This cover closes the top of a round floor robot and is lifted off by hand to reach the dust bin. Datum: robot centre, y rearward, z up from the deck it rests on; mm.

- Behind y 15, an edge of radius 162.2 rises 4. Ahead, a bumper's edge at 165.5 moves back 4.
- A fixed collar of radius 39.4 stands through it at (0, −58). A laser looks out from z 7.5 upward, so nothing may rise above that.
- Two push switches at (±9, −135), tops at z −0.5 in a deck opening 40 × 14, are worked through the closed cover.
- Magnets 6 × 3 lie flush in the deck at (±120, −30) and (0, 150); the cover carries their partners.
- Deck holes of 4.4 at (±70, 120), 2 deep, are free for location.
- The bin's top reaches z 0.5 within x −80 to 87, y 19 to 73.
- Knocks from furniture. 100,000 a year.

PC-ABS takes knocks better than plain ABS and still moulds with a good face. The cover has a 2.2 mm top and a 2 mm rim standing on the deck. Its top is at z 6.5, 1 mm under the laser's view and 2.5 mm above the rear edge, which gives fingers a hold.

At radius 161 it has 1.2 mm of play at the rear, and 0.5 mm to the pushed-in bumper; the collar's hole, radius 40, leaves 0.6 mm. Magnets only hold it down, so two 4 mm pegs place it in the deck's holes.

No separate buttons are needed. Over the switches the top is thinned from below to 1.2 mm, so it gives under a finger, and two 3 mm studs end 0.15 mm above the switches.

Ribs 4.3 mm deep stiffen the large disc. They run round the bin, because they reach the deck and would foul its lid.

The part in CadQuery (millimetres):

```python
"""Top lid. Here z is measured up from the floor: the deck that the lid rests on, z 0 in the brief, lies at 77.5."""

import math

import cadquery as cq

DRAFT = 0.5
THIN = 2
GLUE_GAP = 0.1
MAGNET_D = 6
MAGNET_H = 3
MAGNET_SEAT = MAGNET_D + GLUE_GAP
SIDES = (1, -1)
LID_R = 161
LID_TOP = 84
TURRET = (0, -58)
TURRET_R = 39
LID_FIELD = (-60, 60, -118, 40)  # faint seam round the turret
LID_MAGNETS = ((120, -30), (-120, -30), (0, 150))
LID_PEGS = ((70, 120), (-70, 120))
DECK_Z = 75.5
DECK_TOP = 77.5
BOARD_T = 1.6
KEY_BOARD = (0, -135)
KEY_BOARD_Z = 70.4
KEY_X = 9
SWITCH_H = 5


def field(by, depth):
    """The rounded field round the turret, grown on all sides and sunk from the lid's top."""
    x0, x1, y0, y1 = LID_FIELD
    return (
        cq.Workplane("XY", origin=((x0 + x1) / 2, (y0 + y1) / 2, LID_TOP))
        .rect(x1 - x0 + 2 * by, y1 - y0 + 2 * by)
        .extrude(-depth)
        .edges("|Z")
        .fillet(45 + by)
    )


def turn(*corners, at=(0, 0)):
    """A profile (radius, z) revolved about an upright axis."""
    return cq.Workplane("XZ", origin=(*at, 0)).polyline(corners).close().revolve(360, (0, 0, 0), (0, 1, 0))


def pegs(diameter, centres, start, end, slope=DRAFT):
    """Round pegs that narrow from start to end."""
    return (
        cq.Workplane("XY", origin=(0, 0, start))
        .pushPoints(centres)
        .circle(diameter / 2)
        .extrude(end - start, taper=slope)
    )


under = LID_TOP - 2.2
lid = (
    turn((0, LID_TOP), (LID_R - 0.1, LID_TOP), (LID_R, DECK_TOP), (LID_R - THIN, DECK_TOP), (LID_R - THIN - 0.1, under), (0, under))
    .edges(">Z")
    .fillet(1.5)
)
lid = lid.cut(field(1, 0.2).cut(field(0, 0.2)))
lid = lid.cut(
    turn((0, DECK_TOP), (TURRET_R + 1, DECK_TOP), (TURRET_R + 1, LID_TOP - 1.2), (TURRET_R + 2.5, LID_TOP), (0, LID_TOP), at=TURRET)
)
lean = (under - DECK_TOP) * math.tan(math.radians(DRAFT))
lid = lid.union(
    turn(
        (TURRET_R + 1, under),
        (TURRET_R + 2.6, under),
        (TURRET_R + 2.6 - lean, DECK_TOP),
        (TURRET_R + 1 + lean, DECK_TOP),
        at=TURRET,
    )
)

# a thin field that gives under a finger and presses the keys; ribs, magnet seats and pegs
lid = lid.cut(cq.Workplane("XY", origin=(*KEY_BOARD, under)).slot2D(56, 32).extrude(1, taper=60))
keys = [(s * KEY_X, KEY_BOARD[1]) for s in SIDES]
lid = lid.union(pegs(3, keys, under + 1, KEY_BOARD_Z + BOARD_T + SWITCH_H + 0.15, slope=1))

ribs = [(0, 84.7, 201, 1.4)]  # centre x, centre y, length in x, length in y
for s in SIDES:
    ribs += [(s * 100.7, 0, 1.4, 230), (s * 72.75, -30, 55.5, 1.4)]
for x, y, length, width in ribs:
    lid = lid.union(
        cq.Workplane("XY", origin=(x, y, under)).rect(length, width).extrude(DECK_TOP - under, taper=DRAFT)
    )

lid = lid.union(pegs(MAGNET_D + 3, LID_MAGNETS, under, DECK_TOP))
lid = lid.cut(pegs(MAGNET_SEAT, LID_MAGNETS, DECK_TOP, DECK_TOP + MAGNET_H, slope=0))
lid = lid.union(pegs(4, LID_PEGS, under, DECK_Z))

result = lid
```
